A hand-pushed lifting arm turns on an upright axis and needs an end stop in both directions. Please design the piece that carries its two buffers.

It is fixed to the arm's round steel foot, 168 mm in diameter. Heights count from the top of the fixed disc under the foot; the foot's plain face runs from 3 to 35 mm. One stop screw stands on the disc, 162 mm from the axis. Its head is 18 mm across and lies 12 to 24 mm up.

The buffers are bought: 40 mm diameter, 50 mm long, 25 mm of working stroke, each with an M8 stud 10 mm long. One faces each way round the circle. They must clear the disc. Each can push back with 8 kN.

We build 120 a year, indoors.

The buffers push with 8 kN across the finger, so it is a short cantilever in the plane of the disc. I cut it from 25 mm S235 plate by laser, coped to the 168 mm foot and welded there. At 25 mm thick and centred 22 mm above the disc, it stays on the foot's plain face, and the 40 mm buffers clear the disc by 2 mm.

It tapers from 60 mm at the root to 24 mm at the tip. The highest stress is where the taper ends, 131 mm from the axis. At full stroke the screw presses 155 mm out: 8,000 x 24 / 2,400 = 80 MPa.

The tip's sides are parallel for 40 mm, as long as the buffers are wide. One M8 hole goes right through for both studs, which take 20 of its 24 mm. It lies 151 mm from the axis, not 162, because the screw moves on an arc: there it crosses the buffer's middle halfway through the stroke.

The model, in CadQuery:

```python
"""Slew finger. The arm's axis is x = y = 0; z = 0 is the finger's underside, 9.5 mm above the disc."""

from math import sqrt
import cadquery as cq

CAP_HEAD = {4: 7, 5: 8.5, 6: 10, 8: 13, 10: 16, 12: 18, 16: 24}  # ISO 4762
SLEW_HOUSING_D = 168
SLEW_STOP_R = 162
STOP_ROOT, STOP_TIP, STOP_T = 60, 24, 25  # the fingers that carry the buffers
SLEW_BUFFER = dict(d=40, length=50, seat=40, spacer=12)  # meets the head of an M12 stop screw, raised on a spacer
SLEW_SIDE = STOP_TIP / 2 + SLEW_BUFFER["length"] + CAP_HEAD[12] / 2  # from a finger's middle to the stop screw that its buffer meets
SLEW_BUFFER_R = round(sqrt(SLEW_STOP_R ** 2 - (SLEW_SIDE - SLEW_BUFFER["length"] / 4) ** 2))  # the screw passes the buffer's middle halfway through its stroke
around = SLEW_HOUSING_D
reach = SLEW_BUFFER_R
seat = SLEW_BUFFER["seat"]

flank = [(sqrt(around ** 2 - STOP_ROOT ** 2) / 2 - 2, STOP_ROOT / 2), (around / 2, STOP_ROOT / 2), (reach - seat / 2, STOP_TIP / 2), (reach + seat / 2, STOP_TIP / 2)]
housing = cq.Workplane("XY").circle(around / 2).extrude(STOP_T)
hole = cq.Workplane("XZ", origin=(reach, 0, STOP_T / 2)).circle(8 / 2).extrude(STOP_ROOT / 2, both=True)

result = (
    cq.Workplane("XY")
    .polyline([(x, -y) for x, y in flank] + flank[::-1])
    .close()
    .extrude(STOP_T)
    .edges("|Z and >X")
    .fillet(2)
    .cut(housing)
    .cut(hole)
)
```
